This piece holds the screw drive of one robot finger and carries the finger's knuckle. Datum: screw axis, z = 0 at the motor's shoulder, y toward the mounting plate.

- Motor nose 12.5 × 4 mm, with a flat 5.7 mm off axis for an M2 set screw.
- Bearing ring M12.5 × 0.5 at z 4.2 to 6.7, then a 12 mm thrust bearing to 11.2. The screw's 8 mm collar turns at z 11.2 to 12.2.
- Front bush 3.5 mm outside, its flange seated at z 33.5.
- Two 2.5 mm rods at x ±5.3, y 4.6.
- A slider sweeps z 13.7 to 32.8. Beyond y = 3.5 it leaves |x| < 2.6 free.
- Plate at y = 7: slot 5.5 × 4 mm at z 21.5, M2 screws at z 16 and 27.
- 2 mm pins: knuckle (y 0, z 52), link anchor (6, 48). The link is 2 mm thick; the finger's cheeks stand 8.2 mm apart.
- A crank pin circles the knuckle at 8.5 mm, with a spring hook reaching 3 mm round it. A drive link pushes it from the slider, and passes the front wall beyond y = -3.2.

The screw thrusts 250 N, returned at the knuckle. We build 2,000 a year.

Screw thrust and knuckle reaction close through this piece, so bearing seat, rods and both pivots belong in one part. I mill it from 7075-T6.

A rear block takes motor, ring and bearing in one line of bores, and a 3 mm front wall takes the bush. Between them the slider leaves only a narrow strip free, so the spine is 5 mm wide and 3.3 mm thick. It is the weak point: 250 N acting 5.35 mm off its middle gives 1.34 N m. At an M2 hole that makes about 245 MPa of bending plus 25 MPa of pull, roughly half the yield strength, without counting help from the plate and the rods.

The knuckle post is 8 mm wide, for 0.1 mm of play on each side. A 2.3 mm fork in it takes the link, and its back is hollowed so that crank and spring hook pass. A raised key, 0.12 mm under the slot's size, locates the housing, so the two screws only clamp. One corner of the block is bevelled as a seat for the set screw.

CAD program (OpenSCAD, mm):

```openscad
// Finger housing. The thumb's values and branches belong to a sister part and build nothing here.

$fn = 96;
eps = 0.01;

PIN_HOLDS = 1.99;
LEAD_IN = 0.3;
CORNER = 1.6;  // inside corners, for a 3 mm cutter
M2 = 2;
ANCHOR = [6, -4];
// a set screw on the nose's flat holds the motor and clocks its lead
NOSE = 12.5;
NOSE_L = 4;
NOSE_FLAT = 5.7;
SET_SCREW = 3;
RING_CORE = 12.05;
RING_SPAN = [4.2, 6.7];
THRUST = [6, 12, 4.5];
COLLAR_FROM = RING_SPAN[1] + THRUST[2];
WASHER_ROOM = 0.3;
FRONT_BUSH = [2, 3.5, 3.5];
COLLAR = [8, 1];
HOUSING_W = 14.4;
HOUSING_BACK = 7;
end = 36.5;  // the length of the housing
REAR_BLOCK = [-7.2, 13.5];
FRONT_WALL = [-2.6, 3];
SPINE = [5, 3.7];
KEY = [5.5, 4, 0.8];
KEY_AT = 21.5;
KEY_PLAY = 0.12;
HOUSING_SCREWS = [16, 27];
ROD = 2.5;
ROD_HOLDS = 2.48;
ROD_AT = [5.3, 4.6];
KNUCKLE_AT = 52;
POST_W = 8;
POST_HEAD = 2.8;
POST_FRONT = 5;
FORK = [2.3, 1.7, -7.6];
POST_HOLLOW = [-1.6, 45, 12];  // room for the spring's hook: y, z, radius
EYE = 2.1;

LIP_FROM = COLLAR_FROM + WASHER_ROOM;
LIP_BORE = [COLLAR[0] + 0.4, REAR_BLOCK[1] + 1];

rear_y = REAR_BLOCK[0];
rear_z = REAR_BLOCK[1];
front_y = FRONT_WALL[0];
front_z = end - FRONT_WALL[1];
spine_w = SPINE[0];
spine_y = SPINE[1];
ear = [ANCHOR[0], ANCHOR[1] + KNUCKLE_AT];

function heading(a, b) =
    atan2(b[1] - a[1], b[0] - a[0])
    + asin((a[2] - b[2]) / norm([b[0] - a[0], b[1] - a[1]]));

// The points of a wheel's rim between the headings from and to.
function rim(wheel, from, to) =
    let (r = wheel[2], c = [wheel[0], wheel[1]])
    r == 0 ? [c] :
    let (
        turn = sign(r) * ((sign(r) * (to - from) + 720) % 360),
        n = ceil($fn * abs(turn) / 360)
    )
    [for (i = [0 : n]) let (a = from + turn * i / n) c + r * [sin(a), -cos(a)]];

// The face inside a belt that runs anticlockwise round wheels [u, v, radius]; a negative radius is a hollow, 0 a corner.
module belt(wheels) {
    n = len(wheels);
    polygon([
        for (i = [0 : n - 1])
            let (before = wheels[(i + n - 1) % n], w = wheels[i], after = wheels[(i + 1) % n])
            each rim(w, heading(before, w), heading(w, after))
    ]);
}

module panel(u0, u1, v0, v1) {
    polygon([[u0, v0], [u1, v0], [u1, v1], [u0, v1]]);
}

module slot(a, b, width) {
    hull() {
        translate(a) circle(d = width);
        translate(b) circle(d = width);
    }
}

FAR = 150;

// Extrudes a side sketch (y, z), width wide about the middle.
module across(width) {
    rotate([90, 0, 90])
        linear_extrude(width, center = true) children();
}

// Extrudes a front sketch (x, z) from y0 to y1.
module through(y0, y1) {
    translate([0, y1, 0])
        rotate([90, 0, 0])
            linear_extrude(y1 - y0) children();
}

// A hole up along z in narrowing steps of [diameter, depth], with a 90 degree mouth of that diameter.
module hole(steps, mouth = 0) {
    for (step = steps)
        translate([0, 0, -eps])
            cylinder(d = step[0], h = step[1] + eps);
    if (mouth > 0)
        translate([0, 0, -eps])
            cylinder(d1 = mouth + 2 * eps, d2 = steps[0][0], h = (mouth - steps[0][0]) / 2 + eps);
}

// A reamed hole across the piece, with a lead-in on both sides.
module pivot(point, d, width) {
    translate([0, point[0], point[1]]) {
        rotate([0, 90, 0])
            cylinder(d = d, h = width + 2 * eps, center = true);
        for (side = [0, 1])
            mirror([side, 0, 0])
                translate([width / 2 - LEAD_IN, 0, 0])
                    rotate([0, 90, 0])
                        cylinder(d1 = d, d2 = d + 2 * (LEAD_IN + eps), h = LEAD_IN + eps);
    }
}

// The seat for the motor's nose, the thrust ring's thread, and its core hole. The set screw comes from +x.
module motor_seat(length) {
    hole([[NOSE, RING_SPAN[1] + 0.3], [RING_CORE, length]], mouth = NOSE + LEAD_IN);
    translate([NOSE_FLAT + SET_SCREW, 0, NOSE_L / 2])
        rotate([0, -90, 0])
            hole([[M2, SET_SCREW]]);
}

module key_outline(x, z, play = 0) {
    reach = (KEY[0] - KEY[1]) / 2;
    slot([x, z - reach], [x, z + reach], KEY[1] + play);
}

// Takes a corner off the rear block, square to the given direction.
module corner_cut(angle, from) {
    rotate([0, 0, angle])
        translate([from, -5, -eps])
            cube([HOUSING_W - from, 10, rear_z + 2 * eps]);
}

module spine() {
    across(spine_w)
        difference() {
            panel(spine_y - CORNER, HOUSING_BACK, rear_z - 1, front_z + 1);
            slot([spine_y - CORNER, rear_z + CORNER], [spine_y - CORNER, front_z - CORNER], 2 * CORNER);
        }
}

module post() {
    across(POST_W)
        belt([
            [front_y, end, 0],
            [front_y, end - 1, 0],
            [POST_FRONT, end - 1, 0],
            [POST_FRONT, end, 0],
            [POST_FRONT + 3, ear[1] - 5, -3],
            [ear[0], ear[1], EYE + 0.1],
            [0, KNUCKLE_AT, POST_HEAD],
            [POST_HOLLOW[0] - POST_HOLLOW[2], POST_HOLLOW[1], -POST_HOLLOW[2]]
        ]);
}

MOTOR_TURN = -45;  // the set screw stands in a corner of the rear block

difference() {
    union() {
        across(HOUSING_W) panel(rear_y, HOUSING_BACK, 0, rear_z);
        across(HOUSING_W) panel(front_y, HOUSING_BACK, front_z, end);
        spine();
        through(HOUSING_BACK - 1, HOUSING_BACK + KEY[2])
            key_outline(0, KEY_AT, -KEY_PLAY);
        post();
    }

    corner_cut(MOTOR_TURN, NOSE_FLAT + SET_SCREW);
    corner_cut(-135, HOUSING_W / 2);

    through(FORK[1], FAR)
        slot([0, KNUCKLE_AT + FORK[2] + FORK[0] / 2 - 0.6], [0, FAR], FORK[0]);
    pivot([0, KNUCKLE_AT], PIN_HOLDS, POST_W);
    pivot(ear, PIN_HOLDS, POST_W);

    rotate([0, 0, MOTOR_TURN]) motor_seat(LIP_FROM);
    hole([LIP_BORE]);
    translate([0, 0, front_z])
        hole([[FRONT_BUSH[1], FRONT_WALL[1] + 0.6]], mouth = FRONT_BUSH[1] + LEAD_IN);
    for (side = [-1, 1])
        translate([side * ROD_AT[0], ROD_AT[1], 0])
            hole([[ROD, front_z - 1], [ROD_HOLDS, end + eps]], mouth = ROD + LEAD_IN);
    for (z = HOUSING_SCREWS)
        translate([0, HOUSING_BACK, z])
            rotate([90, 0, 0])
                hole([[M2, HOUSING_BACK - spine_y + 1]], mouth = M2 + LEAD_IN);
}
```
